Laboratories correct a pipette's delivery by moving its first stop. This nut sets where that stop rests, and must hold its place although every stroke unloads it.

Take the nut's lower face as zero, heights upwards. A sprung stop sleeve, with a flange 17.4 mm across, presses up on that face with about 11 N and leaves it during each blow-out. The plunger's stem, 10.2 mm across, slides through the middle.

The handle around it has an M20×1 thread, full from 8 mm to its top at 13.5 mm. At 4 mm its bore is 18 mm, and narrows downwards by 0.5° a side; upwards it widens by 25° a side to the thread's 19 mm core. A 16 × 1 mm EPDM O-ring is available to add friction in that bore.

The user's tool has two pins 13.6 mm apart. Adjustment is half a turn each way, and the nut must come to a stop before its thread jams. 50,000 a year.

The nut is acetal, moulded as a cap with a long skirt. The rim is then turned and threaded M20×1 over the top 4.5 mm, with a chamfer at the outer end. The O-ring's groove, which a straight-pull mould could not release, is turned in the same chucking.

The skirt is 17.6 mm across with a 2 mm wall. It reaches down to the sleeve and carries the O-ring in a groove 16.3 mm across. In the 18 mm bore the ring is squeezed about 16%, so friction holds the setting when the thread is unloaded. Stretched into its groove, the ring is about 18.3 mm outside and the thread's core 19 mm, so it goes in without touching the thread.

Between skirt and thread a pilot, 18.7 mm across, leads the nut in straight. The taper under it lands on the handle's taper after one full turn, before the thread reaches its incomplete end.

The 2.5 mm roof has a 10.4 mm hole for the stem and two blind 1.2 mm holes for the tool's pins.

The part in FreeCAD (millimetres):

```python
"""Calibration nut. M20x1, two holes for a pin tool, and a skirt that bears on the stop sleeve; the friction ring in its groove keeps the setting.

The nut is drawn from its lower face. TOP_Z, CALIBRATION_TAP_Z, RING_SEAT_Z, CALIBRATION_Z and ring_lead_z are heights above the handle's lower rim, which lies 97.5 below that face."""

import math
import FreeCAD as App
import Part
from FreeCAD import Vector

TOP_Z = 111
THREAD_D, THREAD_PITCH, THREAD_CORE, THREAD_CHAMFER = 20, 1, 19, 0.7  # M20x1; the calibration nut engages 4.5 turns
CALIBRATION_TAP_Z = 104
TAP_LEAD = 1.5
RING_SEAT_D, RING_SEAT_Z = 18, 101.5  # bore of the friction ring, which passes clear of the thread
RING_LEAD = math.tan(math.radians(25))  # slope of the taper that leads that ring in, and stops the nut short of the tap's lead
STEM_D = 10.2
NUT_WEB = 2.5
NUT_WALL = 2
CALIBRATION_Z, CALIBRATION_GRIP, TOOL_HOLE_R, TOOL_HOLE_D = 97.5, (17.6, 9), 6.8, 1.2
CALIBRATION_H = TOP_Z - CALIBRATION_Z
CALIBRATION_IN = (CALIBRATION_Z + CALIBRATION_GRIP[1] - CALIBRATION_TAP_Z - TAP_LEAD) / THREAD_PITCH  # turns to the end of the full thread
GROOVE_D = 16.3
GROOVE_Z = 1.6
GROOVE_W = 1.3


def ring_lead_z(r):
    """Height at which the taper beneath the handle's thread has that radius."""
    return RING_SEAT_Z + (r - RING_SEAT_D / 2) / RING_LEAD


skirt, grip = CALIBRATION_GRIP[0] / 2, CALIBRATION_GRIP[1]
r, bore, top, inner = THREAD_D / 2, STEM_D / 2 + 0.1, CALIBRATION_H, skirt - NUT_WALL
pilot = THREAD_CORE / 2 - 0.15  # it leads the thread in, and its taper lands on the handle's
stop = [(x, ring_lead_z(x) + CALIBRATION_IN * THREAD_PITCH - CALIBRATION_Z) for x in (skirt, pilot)]

profile = [(inner + 0.1, 0), (skirt, 0), *stop, (pilot, grip), (r, grip), (r, top - THREAD_CHAMFER), (r - THREAD_CHAMFER, top),
           (bore, top), (bore, top - NUT_WEB), (inner, top - NUT_WEB)]
wire = Part.makePolygon([Vector(x, 0, z) for x, z in profile + profile[:1]])
nut = Part.Face(wire).revolve(Vector(0, 0, 0), Vector(0, 0, 1), 360)

tool_holes = [
    Part.makeCylinder(TOOL_HOLE_D / 2, NUT_WEB - 1, Vector(0, y, top), Vector(0, 0, -1))
    for y in (TOOL_HOLE_R, -TOOL_HOLE_R)
]
groove = Part.makeCylinder(GROOVE_D / 2 + 2, GROOVE_W, Vector(0, 0, GROOVE_Z)).cut(
    Part.makeCylinder(GROOVE_D / 2, GROOVE_W, Vector(0, 0, GROOVE_Z))
)

result = nut.cut([*tool_holes, groove])
Part.show(result)
```
